Our 35 kg spraying helicopter lands on two runners. Please design the runner; with two per machine we need 300 a year.

The mast's axis is y = 0, forward is negative, and heights are above the floor. Two leg clamps, 20 mm wide with 16.25 mm bores, grip the runner at y = ±180, with their bores 12.5 mm up. Rubber rings, 22 mm wide, 15 mm bore and 25 mm outside, are stretched over it at y = ±205 and touch the ground.

In a laden landing at 1 m/s each ring passes up about 1,000 N. The machine may still be sliding forward over stubble, so the front end must rise at least 75 mm above the floor. Mud, spray and washing are daily conditions.

The clamps and rings ask for a round 16 mm bar, and a tube does that at less weight. I take 16 × 1.5 mm.

The load enters 25 mm from the middle of each clamp. That bends the tube with 1,000 × 25 = 25 N m, and its modulus of 227 mm³ makes it 110 MPa. 6061 in the T4 state yields at about 145, so it holds, though without much to spare. T6 would be stronger but is more likely to crack in the bend, so I stay with T4.

The front turns up through one bend of 48 mm radius, three tube diameters, and ends 88 mm above the floor. The bend starts at y = -280, well clear of the front ring. The rear runs straight to y = 260, beyond the rear ring.

One bend in one plane means that the same runner fits left and right. It is anodised against spray and mud. A bought push-in plug for 16 mm tube closes each end, as the upturned front would otherwise catch both.

The part in build123d (millimetres):

```python
"""Skid."""

from build123d import *

TUBE_D, TUBE_WALL = 16, 1.5
SKID_RING_D = 25
SKID_BEND = 48
SKID_TIP = 88
SKID_FRONT = -328
SKID_REAR = 260
SKID_Z = SKID_RING_D / 2
Y = Vector(0, 1, 0)

with BuildPart() as skid:
    with BuildLine(Plane.YZ) as path:
        FilletPolyline((SKID_REAR, SKID_Z), (SKID_FRONT, SKID_Z), (SKID_FRONT, SKID_TIP), radius=SKID_BEND)
    with BuildSketch(Plane((0, SKID_REAR, SKID_Z), z_dir=-Y)):
        Circle(TUBE_D / 2)
        Circle(TUBE_D / 2 - TUBE_WALL, mode=Mode.SUBTRACT)
    sweep(path=path.line)

result = skid.part
```
